Four of these uprights a year are needed for a trolley track in a clean hall. Each joins the head and foot plates of a rail support; the plates are parallel, 125 mm long and 90 mm wide, and their facing sides are 166 mm apart over the middle 20 mm of their width, beyond which each slopes away at 10°. The wheels run on a strip 20 mm wide, centred over the plates, so measured from the plates' common centre line, the rail presses down with 1.5 kN at up to 10 mm to either side. When the trolley meets its end stop, the head plate is also pushed lengthwise with 0.5 kN. The plates are of weldable structural steel.

Sideways bending decides the thickness here, because the rail's load doesn't always come down in the middle. A plain plate 125 × 166 × 10 mm, sawn from mild steel flat bar, fills the space between the plates over their whole length.

The load itself gives 1,500 / 1,250 = 1.2 MPa. Its offset of up to 10 mm bends the plate about its thin side with 15 N·m, which adds 7.2 MPa. The lengthwise push, 0.5 kN at 166 mm, adds 3.2 MPa. Together that is about 12 MPa against a yield of 235 MPa.

The thickness also leaves room for a fillet weld along both sides. The plate needs no holes or milling: it is sawn, tumbled, welded in and painted with the track.

The model, in CadQuery:

```python
"""Short post web."""

import cadquery as cq

SHORT_POST = 125
POST_H = 190
POST_WEB_T = 10
FLANGE_ROOT = 12

POST_WEB = (POST_WEB_T, POST_H - 2 * FLANGE_ROOT)
size = (SHORT_POST, *POST_WEB)

result = cq.Workplane("XY").box(*size, centered=(True, True, False))
```
